Under an 86 mm opening in a stirrer's deck hangs a 340 g motor, 52 mm across, with a fan below it and a magnet rotor above. Taking the motor's axis as the datum, this part joins the motor, which has a centring boss 9.8 mm across and two M4 threads opposite each other at 15 mm radius on a diagonal, to four M3 bosses on an 82 mm square that end 3 mm below the deck. The drive weighs about 5 N in all; warm air from the fan must pass up through the opening, but a finger from above must not reach the blades. Yearly need: 4,000.

The load is small, and the deck's bosses already give the offset, so a flat 1.5 mm sheet does the job without bends. It is DC01 steel, laser cut, tumbled and painted. The plate is 96 mm square, which leaves 7 mm from each screw's centre to the edge.

A 10 mm hole centres the motor's boss. The M4 holes are 4.5 mm, so the screws clamp without fighting that fit.

Four slots of 44 x 8 mm lie at 35 mm radius. Their inner edges pass 5 mm outside the motor, where the air rises, and 8 mm is too narrow for a finger. Between their ends, webs about 16 mm wide run along the diagonals. The motor's screws lie on one diagonal with two of the corner screws, so the load takes the direct way.

The part in CadQuery (millimetres):

```python
"""Motor bracket."""

from math import cos, radians, sin
import cadquery as cq


def square(pitch):
    return [(x * pitch / 2, y * pitch / 2) for x in (-1, 1) for y in (-1, 1)]


def polar(radius, angle):
    return radius * cos(radians(angle)), radius * sin(radians(angle))


CLEAR = {3: 3.4, 4: 4.5}
SHEET = 1.5
MOTOR_SCREWS = [polar(15, angle) for angle in (45, 225)]
BRACKET_W, BRACKET_HOLE, BRACKET_SCREWS = 96, 10, square(82)
AIR_R, AIR_L, AIR_W = 35, 44, 8  # four slots, too narrow for a finger, let the cooling air out through the deck's opening

bracket = (
    cq.Workplane("XY")
    .box(BRACKET_W, BRACKET_W, SHEET, centered=(True, True, False))
    .edges("|Z")
    .fillet(6)
    .faces(">Z")
    .workplane()
    .hole(BRACKET_HOLE)
    .pushPoints(BRACKET_SCREWS)
    .hole(CLEAR[3])
    .pushPoints(MOTOR_SCREWS)
    .hole(CLEAR[4])
    .polarArray(AIR_R, 0, 360, 4)
    .slot2D(AIR_L, AIR_W, 90)
    .cutThruAll()
)

result = bracket
```
